The fork carries the last two joints of a welding robot's wrist. From the wrist centre, with the forearm's axis as x: a turning hub 78 mm across, with four M5 threads on a 30 × 61 mm rectangle, ends at x = −162; the forearm's nose, bored 85 mm, surrounds the fork up to x = −170. A swivel head 78 mm in diameter and 63 mm wide swings ±130° about the cross axis at x = 0. On each side a bearing carrier with a 65 mm register and eight M3 screws on a 71.5 mm circle holds it. At x = −115 a 42 mm bearing cartridge enters from each side, and drive shafts arrive through the middle in grease. Outside each cheek a toothed belt runs from the cartridge's shaft to the head, with an idler on one M4 screw, under a cover on six. Push-in buffers in two 5 mm holes at x = −99 end the swing, and a feeler in the forearm's nose finds the fork's zero at a dimple in its rear rim. Peak torque is 43 N m on either axis. Dealers must be able to take the wrist off; 400 a year.

Both pairs of side bores must line up across the fork. One A356 sand casting, line-bored through both cheeks, does that; a bolted fork would add joints to align.

The cheeks stand 66 mm apart, 1.5 mm clear of the head on each side, and are 11 mm thick at the axis. Their outer faces are milled flat for the carriers.

Four long M5 screws enter from between the cheeks, so a fitter can reach them with the wrist complete. At 4.8 kN each, which loads the as-cast metal under their 10 mm washers to its limit of 90 MPa, they hold 4 × 4.8 kN × 34 mm × 0.15 = 98 N m by friction against the 43 N m peak.

The rear rim is milled to 83 mm and runs inside the forearm's nose with a 1 mm gap, which keeps spatter out. A 52 mm bore admits the shafts and gears; a rib at the crotch gives its closing cap a full seat. Two threaded holes serve for filling and draining grease.

The model, in FreeCAD:

```python
"""Wrist fork. The origin is the wrist centre; A4 is the forearm's axis, along x, and A5 the cross axis, along y."""

import FreeCAD as App
import Part
from FreeCAD import Vector
import math

X, Y, Z = Vector(1, 0, 0), Vector(0, 1, 0), Vector(0, 0, 1)


def polar(radius, angle):
    return radius * math.cos(math.radians(angle)), radius * math.sin(math.radians(angle))


def ring(pcd, count, start=0):
    return [polar(pcd / 2, start + 360 * k / count) for k in range(count)]


def grid(across, up):
    return [(i * across / 2, j * up / 2) for i, j in ((1, 1), (-1, 1), (-1, -1), (1, -1))]


PITCH = {3: 0.5, 4: 0.7, 5: 0.8, 6: 1, 8: 1.25, 10: 1.5, 12: 1.75, 16: 2, 20: 2.5}
CLEARANCE = {3: 3.4, 4: 4.5, 5: 5.5, 6: 6.6, 8: 9, 10: 11, 16: 17.5}
WASHERS = {4: (4.3, 9, 0.8), 5: (5.3, 10, 1), 6: (6.4, 12, 1.6), 8: (8.4, 16, 1.6), 10: (10.5, 20, 2)}
BEARINGS = {685: (5, 11, 5), 688: (8, 16, 5), 608: (8, 22, 7), 6902: (15, 28, 7), 6806: (30, 42, 7), 6810: (50, 65, 7)}
DRAFT = 1.5
LEAD_IN = 0.5
ELBOW_UP = 120
FOREARM = 620
GAUGE_L = 12
GAUGE_GAP = 0.5
NOTCH = 1.5
A4_GAUGE = Vector(443, 54, ELBOW_UP)
A4_OUT_Z = 20
A4_X = 428
BELT_PITCH = 5
BELT_BACK = 0.5
FORK_SCREW_D, FORK_SCREW_GRIP, FORK_SCREW_SPOTS = 5, 72, grid(30, 61)  # reached between the cheeks; with them undone the whole wrist draws off the hub
FORK_REAR, CROSS_X, CROTCH_X, HEAD_R, CHEEK_IN, CHEEK_OUT = -179, -115, -92, 45, 33, 44
FORK_ROWS = [(FORK_REAR - 2, -47, 47, -47, 47, 2, 0), (-165, -47, 47, -47, 47, 2.1, 0), (-145, -50, 50, -44, 44, 3.2, 0), (-118, -52, 52, -41, 41, 5.5, 0),
             (-70, -52, 52, -41, 41, 8, 0), (HEAD_R, -52, 52, -HEAD_R, HEAD_R, 8, 0)]
FORK_HUB_X = A4_X + A4_OUT_Z - FOREARM
FORK_HEADS_X = FORK_HUB_X + 82
CROTCH_RIB = [(-94, -38), (-86, -30), (-85.3, 0), (-86, 30), (-94, 38)]
FORK_SKIRT = (83, 10)
WRIST_TEETH = 20
IDLER_THROW = 3.5
IDLER_WRAP = 25
WRIST_PITCH_R, IDLER_PITCH_R = WRIST_TEETH * BELT_PITCH / (2 * math.pi), BEARINGS[6902][1] / 2 + BELT_BACK
IDLER_SPAN = (-CROSS_X / 2 - polar(WRIST_PITCH_R + IDLER_PITCH_R, IDLER_WRAP)[1]) / math.cos(math.radians(IDLER_WRAP))
IDLER_Y = polar(WRIST_PITCH_R + IDLER_PITCH_R, IDLER_WRAP)[0] - polar(IDLER_SPAN, IDLER_WRAP)[1]
COVER_SPOTS = [(x, side * y) for x, y in ((-37, 32.5), (-60, 31), (-82, 29.5)) for side in (1, -1)]


def turned(profile, place, way):
    """Revolves an outline of (radius, z) about an axis that starts at the place and points that way."""
    points = [Vector(r, 0, z) for r, z in profile]
    piece = Part.Face(Part.makePolygon(points + points[:1])).revolve(Vector(0, 0, 0), Z, 360)
    piece.Placement = App.Placement(place, App.Rotation(Z, way))
    return piece


def drilled(d, depth, place, way):
    """A plain round hole, down from the place; way points out of it."""
    return Part.makeCylinder(d / 2, depth, place, way * -1)


def tapped(d, length, grip, place, way):
    """A blind tapped hole with the drill's point; the thread starts grip below the place."""
    core, end = (d - PITCH[d]) / 2, -(length + 1.5 * PITCH[d])
    floor = end - 2 * PITCH[d]
    return turned([(0, floor - 0.36 * core), (core, floor), (core, end), (d / 2, end), (d / 2, -grip), (0, -grip)], place, way)


def bored(steps, place, way, face=0, over=4):
    """A face and a stepped bore of (diameter, depth), with a lead-in at the mouth."""
    points, z = [(0, over), (face / 2, over), (face / 2, 0)] if face else [(0, 0)], 0
    for d, depth in steps:
        points += [(d / 2, z)] if z else [(d / 2 + LEAD_IN, 0), (d / 2, -LEAD_IN)]
        z = -depth
        points.append((d / 2, z))
    return turned([*points, (0, z)], place, way)


def spline(points, start, end):
    """A cubic edge through the points, one parameter step apart, with those derivatives at its ends."""
    last = len(points) - 1
    poles = [points[0], points[0] + start * (1 / 3), *points[1:-1], points[-1] - end * (1 / 3), points[-1]]
    for _ in range(40):
        for i in range(1, last):
            before, after = 1 / 4 if i == 1 else 1 / 6, 1 / 4 if i == last - 1 else 1 / 6
            poles[i + 1] = (points[i] - poles[i] * before - poles[i + 2] * after) * (1 / (1 - before - after))
    curve = Part.BSplineCurve()
    curve.buildFromPolesMultsKnots(poles, [4] + [1] * (last - 1) + [4], [float(k) for k in range(last + 1)], False, 3)
    return curve.toShape()


def cross_section(x, y0, y1, z0, z1, n, mid, slope):
    """The outline across X: y0 to y1 wide at the parting mid, z0 to z1 high; n 2 is an ellipse, 6 nearly square. Both halves lean in by slope."""
    y, half, edges = (y0 + y1) / 2, (y1 - y0) / 2, []
    for high in (z1 - mid, z0 - mid):
        lean = min(slope * abs(high), 0.6 * half)
        turns = [k * math.pi / 400 for k in range(401)]
        rise = [abs(math.sin(t)) ** (2 / n) if 0 < k < 400 else 0 for k, t in enumerate(turns)]
        fine = [Vector(x, y + (half - lean * r) * math.copysign(abs(math.cos(t)) ** (2 / n), math.cos(t)), mid + high * r) for t, r in zip(turns, rise)]
        run = [0]
        for a, b in zip(fine, fine[1:]):
            run.append(run[-1] + (b - a).Length)
        points = [fine[0]]
        for k in range(1, 12):
            s = run[-1] * k / 12
            i = sum(r <= s for r in run) - 1
            points.append(fine[i] + (fine[i + 1] - fine[i]) * ((s - run[i]) / (run[i + 1] - run[i])))
        points.append(fine[-1])
        start, end = [Vector(0, -lean, way * high).normalize() * (run[-1] / 12) for way in (1, -1)]
        edges.append(spline(points, start, end))
    return Part.Wire(edges)


def barrel(row, depth):
    """Rows that close an end as a joint's barrel about y, with a rounded rim."""
    x, y0, y1, z0, z1, n, mid = row
    y, out = (y0 + y1) / 2, []
    for f in (0.12, 0.2, 0.3, 0.4, 0.5, 0.6, 0.7, 0.8, 0.87, 0.93, 0.97, 0.99, 1):
        wide = 1 - 0.25 * (1 - f) ** 3
        out.append((x + depth * (1 - math.sqrt(1 - f * f)), y + (y0 - y) * wide, y + (y1 - y) * wide, mid + (z0 - mid) * f, mid + (z1 - mid) * f, n, mid))
    return out


def even(rows):
    """Rows at even steps, on curves that pass through the given ones and never overshoot them."""
    steps = [math.hypot(b[0] - a[0], max(abs(v - u) for u, v in zip(a[1:5], b[1:5]))) for a, b in zip(rows, rows[1:])]
    rates = [[(v - u) / h for u, v in zip(a, b)] for a, b, h in zip(rows, rows[1:], steps)]
    slopes = [rates[0], *([2 * p * q / (p + q) if p * q > 0 else 0 for p, q in zip(a, b)] for a, b in zip(rates, rates[1:])), rates[-1]]
    out, count = [], min(max(round(sum(steps) / 15), 20), 40)
    for i in range(count):
        s, k = i * sum(steps) / (count - 1), 0
        while k < len(steps) - 1 and s > steps[k]:
            s, k = s - steps[k], k + 1
        t, h = s / steps[k], steps[k]
        out.append([(1 + 2 * t) * (1 - t) ** 2 * a + t * (1 - t) ** 2 * h * p + t * t * (3 - 2 * t) * b + t * t * (t - 1) * h * q
                    for a, b, p, q in zip(rows[k], rows[k + 1], slopes[k], slopes[k + 1])])
    return out


def body(rows, end):
    """A smooth solid along X through rows (x, y0, y1, z0, z1, n, mid). end: the radius of the barrel there."""
    rows = even([*rows[:-1], *barrel(rows[-1], -end)[::-1]])
    near = [(rows[max(k - 1, 0)], rows[min(k + 1, len(rows) - 1)]) for k in range(len(rows))]
    steep = [min(math.hypot(1, max(abs(b[1] - a[1]), abs(b[2] - a[2])) / (b[0] - a[0])), 4) for a, b in near]
    return Part.makeLoft([cross_section(*r, math.tan(math.radians(DRAFT)) * s) for r, s in zip(rows, steep)], True, False, False, 8)


def gap(z):
    """The outline of the room between the cheeks at that height; it widens away from the middle."""
    grow = abs(z) * math.tan(math.radians(1.1))
    x, y, r = CROTCH_X - grow, CHEEK_IN + grow, 5 + grow
    bend = r * (1 - math.sqrt(0.5))
    a, b, c = Vector(90, -y, z), Vector(90, y, z), Vector(x + r, y, z)
    d, e, f = Vector(x, y - r, z), Vector(x, r - y, z), Vector(x + r, -y, z)
    return Part.Wire([
        Part.LineSegment(a, b).toShape(),
        Part.LineSegment(b, c).toShape(),
        Part.Arc(c, Vector(x + bend, y - bend, z), d).toShape(),
        Part.LineSegment(d, e).toShape(),
        Part.Arc(e, Vector(x + bend, bend - y, z), f).toShape(),
        Part.LineSegment(f, a).toShape(),
    ])


def fork_skin():
    skin = body(FORK_ROWS, HEAD_R)
    for way in (1, -1):
        skin = skin.cut(Part.makeLoft([gap(0), gap(60 * way)], True, True))
    points = [Vector(x, -CHEEK_IN - 2, z) for x, z in CROTCH_RIB]
    rib = Part.Face(Part.makePolygon(points + points[:1])).extrude(Vector(0, 2 * (CHEEK_IN + 2), 0))
    return skin.fuse(rib).removeSplitter()


rear = Vector(FORK_REAR, 0, 0)
cuts = [bored([(78, 17), (52, 96)], rear, X * -1, 110, 2)]
_, washer_d, washer_t = WASHERS[FORK_SCREW_D]
for y, z in FORK_SCREW_SPOTS:
    cuts.append(bored([], Vector(FORK_HEADS_X - washer_t, y, z), X, washer_d + 1, 7))
for side in (1, -1):
    cuts.append(bored([(5, 7)], Vector(-99, 0, 40 * side), Z * side, 14, 2))
    cuts.append(bored([], Vector(-125, 0, 39 * side), Z * side, 16, 5))
skirt_r, skirt_l = FORK_SKIRT[0] / 2, FORK_SKIRT[1]
cuts.append(turned([(skirt_r, -skirt_l), (55, -skirt_l), (55, 1), (skirt_r, 1)], rear, X * -1))
for y, z in FORK_SCREW_SPOTS:
    cuts.append(drilled(CLEARANCE[FORK_SCREW_D], FORK_SCREW_GRIP, Vector(FORK_HEADS_X, y, z), X))
for side in (1, -1):
    cuts.append(drilled(10, 14, Vector(-125, 0, 39 * side), Z * side))  # fill and drain of the mitre gears' fluid grease

for side in (-1, 1):
    out = Y * side

    def on_side(x, y, z):
        """A point on A5's side; z counts outward from the middle of the wrist."""
        return Vector(x, side * z, -side * y)

    cuts.append(Part.makeBox(240, 9, 112, Vector(-63 - 120, CHEEK_OUT if side > 0 else -CHEEK_OUT - 9, -56)))
    cuts.append(bored([(78.5, 4), (65, 12)], on_side(0, 0, CHEEK_OUT), out))
    cuts.append(bored([(42, 25)], on_side(CROSS_X, 0, CHEEK_OUT - 5), out, 59, 5))
    for x, y in ring(71.5, 8, 22.5):
        cuts.append(drilled(3, 8, on_side(x, y, CHEEK_OUT - 4), out))
    for x, y in [*COVER_SPOTS, (CROSS_X / 2 + IDLER_THROW, IDLER_Y)]:
        cuts.append(drilled(4, 12, on_side(x, y, CHEEK_OUT), out))
    for x, y in ring(50, 4, 45):
        cuts.append(tapped(4, 12, 5, on_side(CROSS_X + x, y, CHEEK_OUT), out))

# The dimple that a gauge's feeler drops into at the axis' zero.
dimple = A4_GAUGE - Vector(FOREARM, GAUGE_L + GAUGE_GAP + NOTCH, ELBOW_UP)
cuts.append(Part.makeCone(0, NOTCH + 0.2, NOTCH + 0.2, dimple, Y))

fork = fork_skin()
for tool in cuts:
    fork = fork.cut(tool)

result = fork.removeSplitter()
Part.show(result)
```
